The two drives of a toy car share this core, 100,000 a year. From the rear axle at mid-car (x forward, y up, z outward, mm), the right side has 2 × 20 pins at (11.1, 3.0), (5.1, 11.6) and (14.7, 14.2), for gears 16.8, 15.8 and 15.8 across that start at z 9.8, 6.2 and 2.6; an 18.8 gear on the axle; and a motor at (12.0, 23.8), its 15 × 20 × 25 can pointing to the other side, with a 6.15 boss and a 6.25 pinion already on. A 4 × 6 sensor drops in at x 14.7, z 14.1. The 4 mm axle has a collar at z 5 and turns at 67 rpm with 30 mN m (50 at peak); a cover closes the side at z 19.5 with screws at (−15.5, 5), (7, 29.5) and (16.8, −7.3). The left side is the right turned half round the vertical.

Shaft distances matter most here, so one ABS moulding holds every shaft of both drives. A 2 mm wall in the middle divides it. On each side there is a gear chamber and, next to it, a sleeve for the can of the other side's motor, so the motors overlap instead of adding up in width.

The mould parts in that wall, and everything opens outward from it, with draft except in the short fits for pins and motors.

The motor's hole is 6.3 mm. It locates the 6.15 mm boss and just lets the 6.25 mm pinion through, so motors go in with their pinions on. Each pin is gripped over 1.8 mm in a 1.98 mm hole and stands up by itself while gears and cover are fitted.

The bosses end 0.15 mm short of the gears and of the axle's collar, which sets the end play. At 67 rpm the axle can run greased in a plain bore of 4.08 mm. Around the gears there is 0.4 mm of room.

CAD program (CadQuery, mm):

```python
"""Gear frame."""

import math
import cadquery as cq

DRAFT = 1
PIN_DRAFT = 0.6
SCREW_L = 8
PILOT = 2.05
BOSS_D = 5.2
RUN = 0.15
HUB_D = 6.4
MODULE = 0.5
SHIFT = 0.35
JOURNAL = 0.08  # play in each bore of the train; with it and a position zone 0.14 across for each shaft taken up, the contact ratio stays above 1
PINION_TEETH, WHEEL_TEETH = 10, (36, 32, 30, 30)  # from the axle back to the motor: 103.7 to 1
SHAFT_ANGLES = (15, 125, 15, 106)
MID, CASE_Z, CASE_WALL, GEAR_ROOM = 1, 19.5, 1.8, 0.42
FACE, LAYER, FIRST_Z, END_PLAY = 3, 3.6, 2.6, 0.15
PIN_D = 2
PIN_BOSS_D = 3.9
PIN_Z = {1: 2, 2: 2, 3: 0.05}
PIN_PRESS, PIN_GRIP = 0.02, 1.8  # a light press at the floor of each pin's seat; the drafted rest guides it
STUB_L = 5
SHANK_D = 4
COLLAR_Z = 5
DISC_T = 1
SENSOR = (4, 6)
CAN_D = 20
CAN_W = 15
NOSE_BOSS = (6.15, 1.6)
PINION_ROOM = 3.9
COVER_SCREWS = [(-15.5, 5), (7, 29.5), (16.8, -7.3)]
CORE_D = 3
LEAD_IN = 0.4


def lean(height, angle=DRAFT):
    """How far a wall of that height moves over at that angle."""
    return abs(height) * math.tan(math.radians(angle))


def polar(radius, angle, start=(0, 0)):
    return start[0] + radius * math.cos(math.radians(angle)), start[1] + radius * math.sin(math.radians(angle))


def gear_train():
    """Places of the axle, the three gear shafts and the motor."""
    places = [(0, 0)]
    for teeth, angle in zip(WHEEL_TEETH, SHAFT_ANGLES):
        places.append(polar(MODULE * (teeth + PINION_TEETH) / 2, angle, places[-1]))
    return places


SHAFTS = gear_train()
MOTOR_AT, DISC_AT = SHAFTS[4], SHAFTS[3]
SLEEVE_AT = (-MOTOR_AT[0], MOTOR_AT[1])  # each side carries the can of the other side's motor
GEAR_Z = {1: FIRST_Z + 2 * LAYER, 2: FIRST_Z + LAYER, 3: FIRST_Z}
COMPOUND_L = FACE + (FACE + 1) + STUB_L
DISC_Z = GEAR_Z[3] + COMPOUND_L - DISC_T / 2
SENSOR_Y = MOTOR_AT[1] + PINION_ROOM + CASE_WALL - 0.1


def pull(plan, z0, z1, grow=0, draft=DRAFT):
    """Extrudes the outline plan(grow) from z0 to z1, with its walls leaning in by the draft."""
    sections = [
        plan(grow).moved(cq.Location(cq.Vector(0, 0, z0))),
        plan(grow - lean(z1 - z0, draft)).moved(cq.Location(cq.Vector(0, 0, z1))),
    ]
    return cq.Workplane(obj=cq.Solid.makeLoft(sections, True))


def post(d, z0, z1, draft=PIN_DRAFT, at=((0, 0),)):
    """A round boss at each of the points: d across at z0, widening by the draft toward z1."""
    radii = [d / 2, d / 2 + lean(z1 - z0, draft)][:: 1 if z1 > z0 else -1]
    foot = cq.Vector(0, 0, min(z0, z1))
    if draft:
        solid = cq.Solid.makeCone(*radii, abs(z1 - z0), foot)
    else:
        solid = cq.Solid.makeCylinder(d / 2, abs(z1 - z0), foot)
    return cq.Workplane("XY").pushPoints(list(at)).eachpoint(lambda place: solid.moved(place))


def bore(d, z0, z1, draft=0, at=((0, 0),)):
    """The tool for a hole at each of the points: d across at its mouth z0, narrowing by the draft toward z1."""
    return post(d, z0, z1, -draft, at)


def seat(d, floor, mouth, at=(0, 0)):
    """The tool for a drafted hole for a pin or an axle: d across at its floor, with a lead-in at its mouth."""
    mouth_d = d + 2 * lean(mouth - floor, PIN_DRAFT)
    return post(d, floor, mouth, at=[at]).union(lead_in(mouth_d, mouth, 1 if floor > mouth else -1, LEAD_IN, at))


def lead_in(d, z, way, depth=0.3, at=(0, 0)):
    """The chamfer at the mouth of a hole of diameter d that runs from z along way."""
    return bore(d + 2 * depth, z, z + way * (depth + 0.1), 45, [at])


def flare(plan, z, way, grow):
    """The chamfer at the mouth of a pocket of any plan, which runs from z along way."""
    return pull(plan, z, z + way * (LEAD_IN + 0.1), grow + LEAD_IN, 45)


def oblong(w, h, at=(0, 0)):
    """The plan of a rectangle."""

    def plan(grow):
        return cq.Workplane("XY").center(*at).rect(w + 2 * grow, h + 2 * grow).val()

    return plan


def span(x0, x1, y0, y1):
    return oblong(abs(x1 - x0), abs(y1 - y0), ((x0 + x1) / 2, (y0 + y1) / 2))


def arc(center, radius, start, end):
    return cq.Edge.makeCircle(radius, cq.Vector(*center), cq.Vector(0, 0, 1), start, end)


def line(start, end):
    return cq.Edge.makeLine(cq.Vector(*start), cq.Vector(*end))


def belt(circles):
    """The plan that a belt round these (centre, radius) encloses; they are listed anticlockwise."""

    def plan(grow):
        pairs = list(zip(circles, circles[1:] + circles[:1]))
        normals = [math.degrees(math.atan2(b[1] - a[1], b[0] - a[0]) - math.acos((ra - rb) / math.dist(a, b))) for (a, ra), (b, rb) in pairs]
        edges = []
        for ((a, ra), (b, rb)), before, after in zip(pairs, normals[-1:] + normals, normals):
            edges.append(arc(a, ra + grow, before, before + (after - before) % 360))
            edges.append(line(polar(ra + grow, after, a), polar(rb + grow, after, b)))
        return cq.Wire.assembleEdges(edges)

    return plan


def tip_radius(teeth):
    return MODULE * (teeth / 2 + (SHIFT + 0.9 if teeth == PINION_TEETH else 1.1 - SHIFT))


chamber_plan = belt([(SHAFTS[0], tip_radius(WHEEL_TEETH[0]) + GEAR_ROOM), (SHAFTS[1], tip_radius(WHEEL_TEETH[1]) + GEAR_ROOM), (SHAFTS[3], tip_radius(WHEEL_TEETH[3]) + GEAR_ROOM),
                     ((DISC_AT[0] + 4, MOTOR_AT[1]), PINION_ROOM), (MOTOR_AT, PINION_ROOM), (SHAFTS[2], tip_radius(WHEEL_TEETH[2]) + GEAR_ROOM)])
screw_lobe = belt([(COVER_SCREWS[2], BOSS_D / 2 + 0.5), (SHAFTS[1], 7)])
CASE_LEAN = lean(CASE_Z - MID, PIN_DRAFT)


def can_plan(grow):
    """The section of a size-130 motor."""
    radius = CAN_D / 2 + grow
    corner = math.degrees(math.acos((CAN_W / 2 + grow) / radius))
    p0, p1, p2, p3 = [polar(radius, angle, SLEEVE_AT) for angle in (-corner, corner, 180 - corner, 180 + corner)]
    return cq.Wire.assembleEdges([
        line(p0, p1),
        arc(SLEEVE_AT, radius, corner, 180 - corner),
        line(p2, p3),
        arc(SLEEVE_AT, radius, 180 + corner, 360 - corner),
    ])


half = cq.Workplane("XY")
for plan, wall in ((chamber_plan, CASE_WALL), (can_plan, CASE_WALL), (screw_lobe, 0), (span(-5, 5, 10, MOTOR_AT[1]), 0)):
    half = half.union(pull(plan, 0, MID, wall + lean(MID)))
half = half.mirror("YZ", union=True)
for plan in (chamber_plan, can_plan):
    half = half.union(pull(plan, MID, CASE_Z, CASE_WALL), clean=False)
half = half.union(post(BOSS_D + 0.2, CASE_Z, MID, at=COVER_SCREWS), clean=False)
for plan, play in ((chamber_plan, 0), (can_plan, 0.12)):
    half = half.cut(pull(plan, MID, CASE_Z, play, -PIN_DRAFT), clean=False)
    half = half.cut(flare(plan, CASE_Z, -1, play + CASE_LEAN), clean=False)
half = half.union(post(HUB_D + 0.2, COLLAR_Z - END_PLAY, MID), clean=False)
for shaft, z in GEAR_Z.items():
    half = half.union(post(PIN_BOSS_D, z - END_PLAY, MID, at=[SHAFTS[shaft]]), clean=False)
# the second pin's boss is cut back where the teeth of the third pin's gear pass
half = half.cut(
    bore(2 * (tip_radius(WHEEL_TEETH[3]) + GEAR_ROOM) + 0.08, GEAR_Z[2], GEAR_Z[3] - END_PLAY, PIN_DRAFT, [SHAFTS[3]]),
    clean=False,
)
for shaft, z in GEAR_Z.items():  # the pins are pressed in, and stand square while the cover goes on
    half = half.cut(bore(PIN_D - PIN_PRESS, PIN_Z[shaft] + PIN_GRIP, PIN_Z[shaft], at=[SHAFTS[shaft]]), clean=False)
    half = half.cut(seat(PIN_D, PIN_Z[shaft] + PIN_GRIP, z - END_PLAY, SHAFTS[shaft]), clean=False)
half = half.cut(
    pull(oblong(SENSOR[0], 3, (DISC_AT[0], SENSOR_Y - 1)), DISC_Z - SENSOR[1] / 2 - 0.1, CASE_Z, 0.1, -PIN_DRAFT),
    clean=False,
)

# what runs through the middle wall, for one side; a motor goes in with its pinion on
holes = (
    post(NOSE_BOSS[0] + RUN, -MID, MID, 0, [MOTOR_AT])
    .union(post(NOSE_BOSS[0] + RUN, LEAD_IN - MID, -MID, 45, [MOTOR_AT]))
    .union(post(CORE_D, CASE_Z - SCREW_L, -MID, at=COVER_SCREWS))
    .union(post(PILOT, CASE_Z, CASE_Z - SCREW_L, -PIN_DRAFT, COVER_SCREWS))
)

frame = half.union(half.rotate((0, 0, 0), (0, 1, 0), 180), clean=False)
for turn in (0, 180):
    frame = frame.cut(holes.rotate((0, 0, 0), (0, 1, 0), turn), clean=False)
for way in (1, -1):
    frame = frame.cut(seat(SHANK_D + JOURNAL, 0, way * (COLLAR_Z - END_PLAY)), clean=False)

result = frame
```
